Please design the piece that carries an idler's bearings between two cheeks of a milled housing, in the lifting drive of a small robot. The cheeks are 29 mm apart; use the front one's inner face as datum. An M5 screw crosses the gap, free in the front cheek and threaded into the rear one.

The idler has two 608 bearings (bore 8, inner ring 12.5 mm outside) with a 1 mm shim between them. The stack is 15 mm long and has its middle 18 mm from the datum. The inner rings must not turn, and the idler has to keep its place along the screw.

The belt loads the idler with up to 680 N across the axle. The idler is put in from the side, as a unit, before the screw. Yearly need: 300, two for each robot.

The screw alone would bend under 680 N, so I make a sleeve that the cheeks clamp as a strut. It is 28.9 mm long: it slides into the 29 mm gap with its idler, and the screw draws the cheeks onto it.

Taken as a simple beam, the moment is 680 × 18 × 11 / 29 = 4,640 N mm. On a tube of 8 mm with a 5.1 mm bore that gives about 110 MPa, which 303 stainless carries, with three times the stiffness of aluminium. It turns easily from bar.

The bearing seat is 0.006 mm over 8 mm, so the inner rings stay put. A collar 2 mm thick ends 10.5 mm from the front cheek and stops the stack there. It is 12 mm across, just inside the inner ring's 12.5, so it clears the outer ring. The rear end has a 0.4 mm lead-in for pressing on the bearings.

CAD program (build123d, mm):

```python
"""Z idler sleeve. The origin is the middle of the idler, 18 mm behind the front cheek's inner face, and z runs toward the rear cheek.

Y_MID and Z_HOUSING_GAP count from a plane 4 mm behind that face.
"""

from collections import namedtuple
from functools import cache
from build123d import *

LEAD_IN = 0.4
K5 = 0.006
Bearing = namedtuple("Bearing", "bore ring outside width")
B608 = Bearing(8, 12.5, 22, 7)
IDLER_W = 15
AXLE_D = 5
Y_MID = 14
Z_SLEEVE_D = 12
Z_SLEEVE_COLLAR = 2
Z_HOUSING_GAP = (-4, 25)


def outline(*corners):
    """A polygon; a third number rounds that corner."""
    with BuildSketch() as sketch:
        with BuildLine():
            Polyline(*[corner[:2] for corner in corners], close=True)
        make_face()
        for u, v, radius in (corner for corner in corners if len(corner) == 3):
            fillet(sketch.vertices().sort_by_distance((u, v, 0))[0], radius)
    return sketch.sketch


def half_section(*corners):
    """(radius, z) corners of a turned piece."""
    return Plane.XZ * outline(*corners)


def z_sleeve_profile():
    (front, rear), seat, collar = (y - Y_MID for y in Z_HOUSING_GAP), (B608.bore + K5) / 2, Z_SLEEVE_D / 2
    face, back = -IDLER_W / 2, -IDLER_W / 2 - Z_SLEEVE_COLLAR
    return [(seat - LEAD_IN, rear), (seat, rear - LEAD_IN), (seat, face), (collar, face), (collar, back), (B608.bore / 2, back), (B608.bore / 2, front + 0.1)]


@cache
def make_z_idler_sleeve():
    profile, bore = z_sleeve_profile(), (AXLE_D + 0.1) / 2
    with BuildPart() as part:
        revolve(half_section((bore, profile[0][1]), *profile, (bore, profile[-1][1])), Axis.Z)
    return part.part


result = make_z_idler_sleeve()
```
